- Seals the seam between the two cast halves of a drone's motor pod, with electronics inside.
- Datum: the motor's axis; the tail runs toward −x.
- Rims, 2 mm thick, but 4 mm across the tail's end: a circle of 57 mm radius, joined to a tail 58 mm wide that ends at x = −122 with 7 mm corners.
- A round cuff, 33.7 mm across, lies in the seam from the tail's end to x = −73.
- Four M4 screws cross the seam at (−116.5, ±21.5) and (−82, ±21.5). Two more, at (8, ±49), stand in 7 mm posts inside the rim; these are stops, on which the halves land when the rims are 0.8 mm apart.
- The rims close to between 0.8 and 1.0 mm apart.
- Spray mist and daily rinsing; opened for repair.
- 16,000 a year.

Cast rims aren't flat enough for a hard gasket, and the seam doesn't close evenly. Soft closed-cell EPDM foam, 1.5 mm thick, follows both. It is squeezed by a third to nearly a half and needs little clamping force.

The whole outline is flat, so it is die-cut in one piece from sheet with adhesive on one side. It then stays on one half when the pod is opened.

The strip is 3.6 mm wide: the 2 mm rim plus room for misplacing it by hand. At (8, ±49) a plain inner edge, at a radius of 53.4 mm, would pass only 0.25 mm outside the posts, which reach 49.65 + 3.5 = 53.15 mm. Foam that slips under a post keeps it from seating. So a 9 mm circle is cut away round each of these two screws; it gives the post 1 mm of room and leaves 2.85 mm of strip, which still covers the rim with 0.85 mm to spare. Along the cuff the strip widens to 12 mm on each side, with 4.5 mm holes for the four screws there. The tail's end is open over the cuff's full width, so no foam gets under the clamped joint.

The part in CadQuery (millimetres):

```python
"""Pod gasket. Runs round the pod's seam, and along both sides of the cuff."""

import cadquery as cq

SIDES = (-1, 1)
CLEAR = {3: 3.4, 4: 4.5, 5: 5.5}  # ISO 273 clearance holes
ARM_LONG = 505
TUBE_FROM = 62
TUBE_LONG = 370
TUBE_END = TUBE_FROM + TUBE_LONG - ARM_LONG  # from the motor's axis
CUFF_D = 33.7
POD_R = 57
POD_FOAM = 1.5
POD_GASKET = 3.6
STOP_CUT = 9  # round the 7 mm posts on which the halves land
TAIL_END = -122
TAIL_HALF = 29
POD_SCREWS = [(x, s * y) for x, y in ((-116.5, 21.5), (-82, 21.5), (8, 49)) for s in SIDES]


def panel(x0, x1, y0, y1):
    """A rectangle between limits, as thick as the foam."""
    return (
        cq.Workplane("XY")
        .moveTo((x0 + x1) / 2, (y0 + y1) / 2)
        .rect(x1 - x0, y1 - y0)
        .extrude(POD_FOAM)
    )


result = (
    cq.Workplane("XY")
    .circle(POD_R)
    .extrude(POD_FOAM)
    .union(panel(TAIL_END, 0, -TAIL_HALF, TAIL_HALF).edges("|Z").fillet(7))
    .cut(cq.Workplane("XY").circle(POD_R - POD_GASKET).extrude(POD_FOAM))
    .cut(panel(TUBE_END, 0, POD_GASKET - TAIL_HALF, TAIL_HALF - POD_GASKET))
    .cut(panel(TAIL_END, 0, -CUFF_D / 2, CUFF_D / 2))
    .cut(cq.Workplane("XY").pushPoints(POD_SCREWS[:4]).circle(CLEAR[4] / 2).extrude(POD_FOAM))
    .cut(cq.Workplane("XY").pushPoints(POD_SCREWS[4:]).circle(STOP_CUT / 2).extrude(POD_FOAM))
)
```
